Between a micro servo and the leg of a toy dog sits a hub that turns the leg and carries its side loads; 120,000 are needed a year. Take the face that the leg bears on as zero, outward positive. The torso's ABS wall, with a 17.25 mm bore, lies from −5.7 to −0.7 mm, and the hub is fitted from inside. The servo's 4.8 mm spline, 21 teeth with one left out, ends at −5.0 mm; its case begins at −8.0 mm. The leg's sleeve has a 14.2 mm bore, narrowing by 1° a side, and reaches 9.45 mm. Beyond it a spring-loaded clutch ring with three ramped pockets presses on the hub with 26 N; a 7 mm cap stem centres on the hub, and an M2 screw runs through to the servo. The servo stalls at 0.3 N·m, and a sideways pull on the paw gives 4.1 N·m. It runs dry.

Torque and side load arrive together, but the servo's shaft should see mainly the first. I mould the hub in acetal, which runs dry against the ABS wall. A 17 mm journal turns in the bore, and a 20 mm flange behind the wall keeps the leg from being pulled out.

The leg's seat is 14 mm across and 9.6 mm long, with 1° of draft to match the sleeve. Under 4.1 N·m its peak pressure is about 24 MPa.

Three teeth on the end, 0.8 mm high with 35° ramps, drive the clutch ring and let it climb. They stand at 90°, 220° and 320°, so the ring drops in at one place only. A shallow recess centres the cap.

Solid acetal this thick would sink, so the inside is cored to 1.7 mm walls round a central post. The post holds 2.6 mm of spline; its missing tooth sets the hub's angle.

The model, in build123d:

```python
"""Leg hub."""

import math
from build123d import *

DRAFT = 0.6
SLOPE = math.tan(math.radians(DRAFT))
JOURNAL_D = 17
JOURNAL_L = 6
FLANGE_D, FLANGE_T = 20, 1.6
SEAT_D = 14
HUB_END = 9.6
HUB_WALL = 1.7
SEAT_SLOPE = math.tan(math.radians(1))  # the draft of seat and sleeve
SPLINE_D, SPLINE_ROOT, SPLINE_TEETH, SPLINE_L = 4.8, 4.3, 21, 2.6  # the standard 21-tooth micro servo spline; one tooth is left out, as a key
TOOTH_H, TOOTH_R, TOOTH_L, TOOTH_TIP, TOOTH_RAMP = 0.8, 5.4, 2.4, 0.8, 35
TEETH_AT = (90, 220, 320)  # uneven, so that the leg seats again at one place only
CAP_STEM = 7
CAP_SUNK = 0.6
AXLE_SCREW_D = 2
UP = (Align.CENTER, Align.CENTER, Align.MIN)
DOWN = (Align.CENTER, Align.CENTER, Align.MAX)


def boss(d, length, mode=Mode.ADD, slope=SLOPE):
    """A round boss or well, d across at its tip, that grows by the draft."""
    Cone(d / 2, d / 2 + length * slope, length, align=UP, mode=mode)


def bore(d, depth, lead_in=0, mode=Mode.SUBTRACT):
    """A plain hole that runs along +z, with a chamfer at its mouth."""
    Cylinder(d / 2, depth, align=UP, mode=mode)
    if lead_in:
        Cone(d / 2 + lead_in, d / 2, lead_in, align=UP, mode=mode)


def spline_profile(play=0):
    """The servo's spline. Its missing tooth points along the servo at mid travel, and clocks the hub."""
    corners = [Vector((SPLINE_ROOT if k % 2 else SPLINE_D) / 2 + play, 0).rotate(Axis.Z, 180 * k / SPLINE_TEETH) for k in range(1, 2 * SPLINE_TEETH)]
    return Face(Wire.make_polygon(corners))


def clutch_teeth(play=0):
    """The three ramped teeth, which stand on z = 0."""
    foot = TOOTH_TIP / 2 + (TOOTH_H + 0.2) / math.tan(math.radians(TOOTH_RAMP))
    with BuildPart() as tooth:
        with BuildSketch(Plane.YZ.offset(TOOTH_R)):
            Polygon((-foot, -0.2), (foot, -0.2), (TOOTH_TIP / 2, TOOTH_H), (-TOOTH_TIP / 2, TOOTH_H), align=None)
        extrude(amount=TOOTH_L / 2 + play, both=True)
    return [tooth.part.rotate(Axis.Z, angle) for angle in TEETH_AT]


foot, post = -JOURNAL_L - FLANGE_T, SPLINE_D / 2 + 1.2
with BuildPart() as hub:
    with Locations((0, 0, foot)):
        Cylinder(FLANGE_D / 2, FLANGE_T, align=UP)
    Cylinder(JOURNAL_D / 2, JOURNAL_L, align=DOWN)
    chamfer(hub.edges().group_by(Axis.Z)[-1], 0.3)
    Cone(SEAT_D / 2, SEAT_D / 2 - HUB_END * SEAT_SLOPE, HUB_END, align=UP)
    chamfer(hub.edges().group_by(Axis.Z)[-1], 0.3)
    with Locations((0, 0, HUB_END)):
        add([tooth & Solid.make_cylinder(SEAT_D / 2 - 0.5, TOOTH_H) for tooth in clutch_teeth()])
    with Locations((0, 0, HUB_END - CAP_SUNK)):  # the pilot for the spring's cap
        bore(CAP_STEM + 0.1, CAP_SUNK)
    with BuildSketch(Plane.XZ):  # cored out between the wall and the post that carries the spline
        wide, narrow, top = JOURNAL_D / 2 - HUB_WALL, SEAT_D / 2 - HUB_WALL, HUB_END - CAP_SUNK - HUB_WALL
        Polygon((post, foot), (wide, foot), (wide - 0.1, -2.2), (narrow, -2.2), (narrow - 0.1, top), (post + 0.15, top), align=None)
    revolve(axis=Axis.Z, mode=Mode.SUBTRACT)
    extrude(Pos(0, 0, foot) * spline_profile(0.02), SPLINE_L, dir=(0, 0, 1), mode=Mode.SUBTRACT)
    with Locations((0, 0, foot)):
        bore(SPLINE_ROOT - 0.1, 0.5, 0.5)
    with Locations((0, 0, foot + SPLINE_L)):
        boss(AXLE_SCREW_D + 0.2, HUB_END - foot, Mode.SUBTRACT)

result = hub.part
```
